- Job: ties the two outer of three parallel beams together under one pedestal of a welding positioner, and carries the deck on which the pedestal stands.
- Datum: the pedestal's middle, with x toward the machine's centre.
- Below: three 100 mm square tubes with 12 mm corners, 226 mm apart, ending at x = −177. Cross tubes of the same size, flush with them, are centred at x = −127 and +258.
- Above: a finished deck, 506 mm wide, from x = −162 to +138, welded on.
- Four M20 bolts at x = ±110, y = ±157 end level with the deck's underside. Their tips need free room.
- Load: 6.5 kN of weight and 2,450 N m about the x axis.
- 400 a year, welded and painted.

This is a flat tie with four holes, so it is laser-cut from 12 mm S235 and needs no machining. The deck above brings the accurate face.

The plate is 520 mm wide. Its edges lie 260 mm from the centre line, still on the flat of the outer tubes, which ends at 264. Beside the 506 mm deck it leaves a 7 mm ledge each side for the deck's weld.

It runs from x = −162, level with the deck's end, to +295, which is 37 mm past the middle of the inner cross tube. The plate so rests on both cross tubes.

The torque puts 2,450 / 0.452 = 5.4 kN on an outer tube, and half the weight adds 3.3 kN. Over 457 mm of weld that is 19 N/mm.

The 26 mm holes leave 3 mm round each M20 tip, and the plate's thickness gives 12 mm of depth above the cross tube.

The model, in FreeCAD:

```python
"""End plate."""

import FreeCAD as App
import Part
from FreeCAD import Vector

PLATE_T = 12
DECK_END = 1270
END_PLATE_LENGTH, END_PLATE_WIDTH = 457, 520
PEDESTAL_AT = 1108
BOLT_X, BOLT_Y = 110, 157
BOLTS = [(x, y) for x in (-BOLT_X, BOLT_X) for y in (-BOLT_Y, BOLT_Y)]
END_PLATE_HOLE_D = 26  # room for the bolts' tips

# The plate ends at the deck's outer edge, about the pedestal's middle.
back = PEDESTAL_AT - DECK_END
plate = Part.makeBox(
    END_PLATE_LENGTH, END_PLATE_WIDTH, PLATE_T, Vector(back, -END_PLATE_WIDTH / 2, 0)
)
holes = [Part.makeCylinder(END_PLATE_HOLE_D / 2, PLATE_T, Vector(x, y, 0)) for x, y in BOLTS]

result = plate.cut(holes)
Part.show(result)
```
